- The moving block of a probe lift: it hangs on two rods and holds a wheel fork that can be tilted.
- Datum: the tilt axis, which runs along the track, at the fork's middle.
- Rods: 10 mm, upright, 50 mm to each side along the track. Each has an M5 thread 10 mm deep in its end. An 18 mm spring round each rod presses on the slider.
- Lifting stem: M8, midway between the rods.
- Fork: its bridge is 32 mm thick along the track and 24 mm high, centred on the datum, with an M8 thread along the tilt axis. It must tilt 10° each way, stop there, and clamp at any angle.
- Above, the rod bushes come down to 42 mm over the datum.
- Load: 53 N in use, and about 2 kN when a dropped probe is caught by the rods.
- Wet, dusty, handled with gloves. 40 a year.

The rods have to stay parallel or the lift binds, so both seats are bored in one set-up in a block of 6061. It is then tumbled to take the edges off.

The bar is 130 × 30 mm and 25 mm deep. A 2 kN catch at mid-span gives 2,000 × 100 / 4 = 50 N m, or 22 MPa beside the stem's M8 thread. The rods sit 8 mm deep and are pulled in by screws from below.

One leg, 12 mm thick, hangs beside the fork's bridge. An M8 screw through its 8.4 mm hole clamps the fork flat against it, so a single screw is both pivot and lock. The load hangs 22 mm from the leg's middle, which puts about 85 MPa of bending across its screw hole in a drop.

The bar's underside lies 14.8 mm above the tilt axis. At exactly 10° the bridge's top meets its edge, so the stop needs no extra piece. The top face, at 40 mm, leaves 2 mm to the bushes.

The model, in build123d:

```python
"""Slider. The fork is clamped against its leg."""

import math
from collections import namedtuple
from build123d import *

ENDS = (-1, 1)  # rear, front
X, Y, Z = Vector(1, 0, 0), Vector(0, 1, 0), Vector(0, 0, 1)
BASE = (Align.CENTER, Align.CENTER, Align.MIN)
LEAD_IN = 0.5
PITCH = {3: 0.5, 4: 0.7, 5: 0.8, 6: 1, 8: 1.25, 10: 1.5, 12: 1.75}
TAP_DRILL = {3: 2.5, 4: 3.3, 5: 4.2, 6: 5, 8: 6.8, 10: 8.5}
CLEARANCE = {3: 3.4, 4: 4.5, 5: 5.5, 6: 6.6, 8: 9}
COUNTERBORE = {3: 6, 4: 8, 5: 10, 6: 11, 8: 14}
Hole = namedtuple("Hole", "kind d at way depth sunk head", defaults=(0, 0))


def drilled(d, at, way, depth):
    return Hole("drill", d, Vector(at), way, depth)


def reamed(d, at, way, depth):
    return Hole("ream", d, Vector(at), way, depth)


def tapped(m, at, way, depth, kind="tap"):
    return Hole(kind, m, Vector(at), way, depth)


def clear(m, at, way, depth, sunk=0):
    """Clearance hole for a screw, counterbored if sunk."""
    return Hole("drill", CLEARANCE[m], Vector(at), way, depth, sunk, COUNTERBORE[m] if sunk else 0)


def tap_drill_depth(hole):
    return hole.depth + 3 * PITCH[hole.d]


def aim(at, way):
    """The place whose z axis starts at a point and looks one way."""
    way = Vector(way).normalized()
    return Plane(origin=at, x_dir=Y if abs(way.X) > 0.99 else X - way * way.X, z_dir=way).location


def block(x0, x1, y0, y1, z0, z1, mode=Mode.ADD):
    with Locations(((x0 + x1) / 2, (y0 + y1) / 2, (z0 + z1) / 2)):
        Box(abs(x1 - x0), abs(y1 - y0), abs(z1 - z0), mode=mode)


def cut_holes(holes):
    for hole in holes:
        with Locations(aim(hole.at, hole.way)):
            Cylinder(hole.d / 2, hole.depth, align=BASE, mode=Mode.SUBTRACT)
            if hole.kind == "tap":
                Cylinder(TAP_DRILL[hole.d] / 2, tap_drill_depth(hole), align=BASE, mode=Mode.SUBTRACT)
            if hole.kind in ("ream", "dowel"):
                Cone(hole.d / 2 + LEAD_IN, hole.d / 2, LEAD_IN, align=BASE, mode=Mode.SUBTRACT)
            if hole.sunk:
                Cylinder(hole.head / 2, hole.sunk, align=BASE, mode=Mode.SUBTRACT)
            elif hole.head:
                Cone(hole.head / 2, hole.d / 2, (hole.head - hole.d) / 2, align=BASE, mode=Mode.SUBTRACT)


def rounded(length, width, radius, z=0, at=(0, 0)):
    with BuildSketch(Plane.XY.offset(z)) as sketch:
        with Locations(at):
            RectangleRounded(length, width, radius)
    return sketch.sketch


TILT = 10
TILT_Z = 235
SLIDER_TOP = 275
FORK_T = 32
BRIDGE_H = 24
SLIDER_L, SLIDER_W, SLIDER_LEG = 130, 30, 12
ROD_X = 50
ROD_D = 10
ROD_SEAT = 8
STEM_SEAT = 12
CEILING = BRIDGE_H / 2 / math.cos(math.radians(TILT)) + SLIDER_W / 2 * math.tan(math.radians(TILT))  # the bridge meets it at full tilt
SLIDER_H = SLIDER_TOP - TILT_Z
LEG_X = (FORK_T / 2, FORK_T / 2 + SLIDER_LEG)
SLIDER_HOLES = [*[reamed(ROD_D, (e * ROD_X, 0, SLIDER_H), -Z, ROD_SEAT) for e in ENDS], *[clear(5, (e * ROD_X, 0, SLIDER_H), -Z, SLIDER_H - CEILING) for e in ENDS],
                tapped(8, (0, 0, SLIDER_H), -Z, STEM_SEAT + 2), drilled(8.4, (LEG_X[1], 0, 0), -X, SLIDER_LEG)]


def slider_plan():
    return rounded(SLIDER_L, SLIDER_W, 4, CEILING)


with BuildPart() as slider:
    extrude(slider_plan(), amount=SLIDER_H - CEILING)
    block(*LEG_X, -SLIDER_W / 2, SLIDER_W / 2, -BRIDGE_H / 2, CEILING)
    cut_holes(SLIDER_HOLES)

result = slider.part
```
